This is the flexible body of an oval vacuum cup that lifts oily steel blanks. It encloses a metal insert and seals to the sheet. Heights count up from the free sealing edge, z = 0; x runs along the oval.

- Plate: 117 x 42 mm with round ends, z = 10.5 to 16.5; 6 mm through holes at x = ±27.5 and ±47.5.
- Port on the centre: head 28 mm across, z = 8.5 to 10.5; shank 22.56 mm up to z = 16.5, tapering to 22 mm at z = 17; neck 20 mm, z = 17 to 19; 22 mm flange from z = 19. Its air passage is 8 mm.
- Four 6 mm mould pins on 75 x 24 mm stand on the plate's top.
- Landing area, lip flat: 85 x 170 mm.
- Sheet: flat or curved across to R 100; 0.8 mm sheet must not dish.
- Loads: 630 N pull at -0.95 bar; 455 N sideways on dry sheet.
- Mineral oil, 0 to 60 °C.
- The mould opens along z, without slides.
- 3,000 a year.

Oil decides the material: nitrile rubber, 60 Shore A, vulcanised round the insert in a two-plate mould. Nothing on the outside needs a slide.

The lip is 145 x 70 mm. Its sealing edge encloses 89 cm², or 847 N at -0.95 bar, which leaves a quarter for the skirt's own push on the sheet. A bulge of R 100 needs 6.1 mm of lip travel, so the stroke is 7 mm. The skirt thins outward from about 2.8 to 2.2 mm and bends at its root. Flattened, the lip measures about 77 x 152 mm.

Thirty-two grooved blocks end the stroke and support thin sheet, with air channels between them. Under the port's head, a ring with six notches of 7 x 1.5 mm passes 63 mm², more than the 50 mm² passage.

Rubber covers the plate by 2 mm above and 1 mm below, and fills its 6 mm holes and the port's neck. A 0.5 mm step meets the flange.

The model, in CadQuery:

```python
"""Cup. The rubber, 60 Shore A, with its free lip on z = 0."""

from math import cos, hypot, radians, sin, tan
import cadquery as cq

LIP_LENGTH = 145
LIP_WIDTH = 70
SPAN = LIP_LENGTH - LIP_WIDTH
LIP_R = LIP_WIDTH / 2
RIM_H = 1.5
RIM_BEAD = 0.4  # rounded ledge between the crown and the upright rim
CROWN_R = 9
CREASE_R = 30
CREASE_Z = 6.2
SKIRT_ANGLE = 42
ROOT_FILLET = 5
BACK_R = 23
BACK_Z = 18.5
ROOT_Z = CREASE_Z + (CREASE_R - BACK_R) * tan(radians(SKIRT_ANGLE))
PIN_PITCH_X = SPAN
PIN_PITCH_Y = 24
RECESS_D = 6
COVER = 2  # rubber over the plate
COLLAR_H = 0.5  # the port's flange stands this far above the back, on a step of rubber
PLATE_T = 6
PLATE_R = 21
PLATE_Z = BACK_Z - COVER - PLATE_T
SEAT_D = 22.5  # reamed H7; the port's flange passes through it
LOCK_D = 6  # holes through which the rubber flows and locks
LOCK_PITCH = 20  # a pair about the centre of each end
STROKE = 7  # from the free lip to the tread
LIP_LAND = 0.5  # flat at the sealing edge
BELL_ANGLE = 37  # underside of the skirt
SKIN = 1  # rubber under the plate
ROOF_Z = PLATE_Z - SKIN
ROOF_R = LIP_R - LIP_LAND - ROOF_Z / tan(radians(BELL_ANGLE))
ROOF_FILLET = 2  # where the skirt bends
BAND_R = 31  # the smooth sealing band ends here, at an oil groove
GROOVE = 0.8  # width and depth of all oil grooves
GROOVE_SLANT = 25
CHANNEL = 3  # air ways between the tread blocks
BLOCK_W = 6
BLOCK_CORNER = 0.8
INNER_ROW_R = 5.5
OUTER_ROW_R = 15
SIDE_BLOCKS = 8  # along each straight side
END_BLOCKS = 6  # round each end in the outer row
INNER_END_BLOCKS = 2
BLOCK_PITCH = SPAN / SIDE_BLOCKS
RIB_TOE_R = 29  # ribs under the skirt come within 0.8 of the tread's level when it is flat
RIB_TOE_H = 0.4
LONG_RIB_HEEL_R, LONG_RIB_W = 23.5, 4
SHORT_RIB_HEEL_R, SHORT_RIB_W = 26, 2
RIB_ROOT = 0.6  # depth to which a rib runs into the skirt
RING_D, RING_BORE_D = 31, 20  # notched ring round and under the port's head
RING_NOTCHES, NOTCH_W = 6, 7  # together wider than the air passage
FLANGE_D = 22
FLANGE_Z = PLATE_T + COVER + COLLAR_H
NECK_D, NECK_H = 20, 2  # groove under the flange, in which the rubber seals
NECK_Z = FLANGE_Z - NECK_H
SEAT_PRESS = 0.06  # over the crests of a straight knurl, DIN 82 RAA 0.5, which bite into the softer plate
SHANK_D = SEAT_D + SEAT_PRESS
HEAD_D, HEAD_H = 28, 2  # the load hangs on this head, not on the fit
HEAD_Z = PLATE_Z - HEAD_H


def bell_z(r):
    """Height of the skirt's underside at the radius r."""
    return (LIP_R - LIP_LAND - r) * tan(radians(BELL_ANGLE))


def cup_section():
    """Half section through back, skirt and lip: radius across, height up."""
    groove_r = BAND_R - GROOVE
    groove_z = bell_z(BAND_R - GROOVE / 2) + GROOVE
    skirt, bell = radians(SKIRT_ANGLE), radians(BELL_ANGLE)
    # Lengths that the fillets take from the lines beside them
    root = ROOT_FILLET * tan((radians(90) - skirt) / 2)
    roof = ROOF_FILLET * tan(bell / 2)
    return (
        cq.Workplane("YZ", origin=(-SPAN / 2, 0, 0))
        .moveTo(BACK_R, BACK_Z)
        .lineTo(BACK_R, ROOT_Z + root)
        .radiusArc((BACK_R + root * cos(skirt), ROOT_Z - root * sin(skirt)), -ROOT_FILLET)
        .lineTo(CREASE_R, CREASE_Z)
        .radiusArc((LIP_R - RIM_BEAD, RIM_H + RIM_BEAD), CROWN_R)
        .radiusArc((LIP_R, RIM_H), RIM_BEAD)
        .lineTo(LIP_R, 0)
        .lineTo(LIP_R - LIP_LAND, 0)
        .lineTo(BAND_R, bell_z(BAND_R))
        .lineTo(BAND_R, groove_z)
        .lineTo(groove_r, groove_z)
        .lineTo(groove_r, bell_z(groove_r))
        .lineTo(ROOF_R + roof * cos(bell), ROOF_Z - roof * sin(bell))
        .radiusArc((ROOF_R - roof, ROOF_Z), -ROOF_FILLET)
        .lineTo(0, ROOF_Z)
        .lineTo(0, BACK_Z)
        .close()
    )


def rib(heel_r, width):
    """One rib under the skirt, pointing along +X. It grows taller toward the middle of the cup."""
    toe_z = bell_z(RIB_TOE_R) - RIB_TOE_H
    heel_z = toe_z + (STROKE - toe_z) * (RIB_TOE_R - heel_r) / (RIB_TOE_R - LONG_RIB_HEEL_R)
    return (
        cq.Workplane("XZ")
        .polyline([(heel_r, heel_z), (RIB_TOE_R, toe_z), (RIB_TOE_R, bell_z(RIB_TOE_R) + RIB_ROOT),
                   (heel_r, bell_z(heel_r) + RIB_ROOT)])
        .close()
        .extrude(width / 2, both=True)
    )


def round_the_oval(shift):
    """Places on the centre line that face outward, one for each block pitch; shift 0.5 is a block, 0 a channel."""
    side = [(-SPAN / 2 + (i + shift) * BLOCK_PITCH, -90) for i in range(SIDE_BLOCKS)]
    end = [(SPAN / 2, -90 + (i + shift) * 180 / END_BLOCKS) for i in range(END_BLOCKS)]
    return [cq.Location((0, 0, 0), (0, 0, 1), half) * cq.Location((x, 0, 0), (0, 0, 1), bearing)
            for half in (0, 180) for x, bearing in side + end]


def straight_blocks():
    """Middles of the tread blocks on the straight part; they leave room for the ring."""
    along = [-SPAN / 2 + (i + 0.5) * BLOCK_PITCH for i in range(SIDE_BLOCKS)]
    return [(x, side * r) for x in along for r in (INNER_ROW_R, OUTER_ROW_R) for side in (-1, 1)
            if hypot(x, r) > RING_D / 2 + CHANNEL + BLOCK_W / 2]


def end_blocks(row_r, count):
    """A row of tread blocks round the end at +X."""
    row = cq.Sketch().circle(row_r + BLOCK_W / 2).circle(row_r - BLOCK_W / 2, mode="s")
    for i in range(count):
        row = row.rect(2 * (row_r + BLOCK_W), CHANNEL, angle=i * 180 / count, mode="s")
    row = (
        row.push([(-LIP_R / 2, 0)])
        .rect(LIP_R, LIP_WIDTH, mode="s")
        .reset()
        .vertices()
        .fillet(BLOCK_CORNER)
        .reset()
    )
    return cq.Workplane("XY", origin=(SPAN / 2, 0, STROKE)).placeSketch(row).extrude(ROOF_Z - STROKE)


def plate_room():
    """The plate with the holes through which the rubber runs."""
    locks = [(end + lock, 0) for end in (-SPAN / 2, SPAN / 2) for lock in (-LOCK_PITCH / 2, LOCK_PITCH / 2)]
    return (
        cq.Workplane("XY", origin=(0, 0, PLATE_Z))
        .slot2D(SPAN + 2 * PLATE_R, 2 * PLATE_R)
        .pushPoints(locks)
        .circle(LOCK_D / 2)
        .extrude(PLATE_T)
    )


def port_root():
    """The port under its flange: head, knurled shank with its lead-in, and neck."""
    return (
        cq.Workplane("XZ", origin=(0, 0, PLATE_Z))
        .polyline([(0, -HEAD_H), (HEAD_D / 2, -HEAD_H), (HEAD_D / 2, 0), (SHANK_D / 2, 0), (SHANK_D / 2, PLATE_T),
                   (FLANGE_D / 2, NECK_Z), (NECK_D / 2, NECK_Z), (NECK_D / 2, FLANGE_Z), (0, FLANGE_Z)])
        .close()
        .revolve(360, (0, 0, 0), (0, 1, 0))
    )


# Back, skirt and lip: two straight sides and two round ends
half = cup_section().revolve(180, (0, 0, 0), (0, 1, 0)).union(cup_section().extrude(SPAN))
cup = half.union(half.rotate((0, 0, 0), (0, 0, 1), 180))

# Step under the port's flange
cup = cup.union(cq.Workplane("XY", origin=(0, 0, BACK_Z)).circle(FLANGE_D / 2).extrude(COLLAR_H))

# Ribs under the skirt, long and short in turn
long_rib = rib(LONG_RIB_HEEL_R, LONG_RIB_W).val()
short_rib = rib(SHORT_RIB_HEEL_R, SHORT_RIB_W).val()
cup = cup.union(cq.Workplane("XY").newObject([long_rib.moved(place) for place in round_the_oval(0.5)]))
cup = cup.union(cq.Workplane("XY").newObject([short_rib.moved(place) for place in round_the_oval(0)]))

# Tread: blocks that end the stroke and grip through the oil
tread = cq.Workplane("XY", origin=(0, 0, STROKE))
cup = cup.union(
    cq.Workplane("XY", origin=(0, 0, STROKE))
    .pushPoints(straight_blocks())
    .rect(BLOCK_PITCH - CHANNEL, BLOCK_W)
    .extrude(ROOF_Z - STROKE)
    .edges("|Z")
    .fillet(BLOCK_CORNER)
)
for row_r, count in ((OUTER_ROW_R, END_BLOCKS), (INNER_ROW_R, INNER_END_BLOCKS)):
    row = end_blocks(row_r, count)
    cup = cup.union(row).union(row.mirror("YZ"))

# Oil grooves in their faces: arcs round the ends, herringbone along the sides
straight = cq.Workplane("XY", origin=(0, 0, STROKE)).rect(SPAN, LIP_WIDTH).extrude(GROOVE)
for row_r in (OUTER_ROW_R, INNER_ROW_R):
    arcs = (
        cq.Workplane("XY", origin=(0, 0, STROKE))
        .rarray(SPAN, 1, 2, 1)
        .circle(row_r + GROOVE / 2)
        .circle(row_r - GROOVE / 2)
        .extrude(GROOVE)
        .cut(straight)
    )
    cup = cup.cut(arcs)
for slant in (GROOVE_SLANT, -GROOVE_SLANT):
    middles = [(x, y) for x, y in straight_blocks() if x * y * slant > 0]
    grooves = cq.Sketch().push(middles).rect(BLOCK_PITCH - GROOVE, GROOVE, angle=slant).reset()
    cup = cup.cut(cq.Workplane("XY", origin=(0, 0, STROKE)).placeSketch(grooves).extrude(GROOVE))

# Ring round the port's head: it seals the seat, carries the sheet and lets the air by its notches
cup = cup.union(
    cq.Workplane("XY", origin=(0, 0, STROKE))
    .circle(RING_D / 2)
    .circle(RING_BORE_D / 2)
    .extrude(ROOF_Z - STROKE)
)
cup = cup.cut(
    cq.Workplane("XY", origin=(0, 0, STROKE))
    .polarArray((RING_BORE_D + RING_D) / 4, 0, 360, RING_NOTCHES)
    .rect(RING_D / 4, NOTCH_W)
    .extrude(HEAD_Z - STROKE)
)

# Room of the plate and of the port's root, to which the rubber is bonded
cup = cup.cut(plate_room()).cut(port_root())

# Recesses down to the plate
cup = cup.cut(
    cq.Workplane("XY", origin=(0, 0, BACK_Z))
    .rarray(PIN_PITCH_X, PIN_PITCH_Y, 2, 2)
    .circle(RECESS_D / 2)
    .extrude(-COVER)
)

result = cup
```
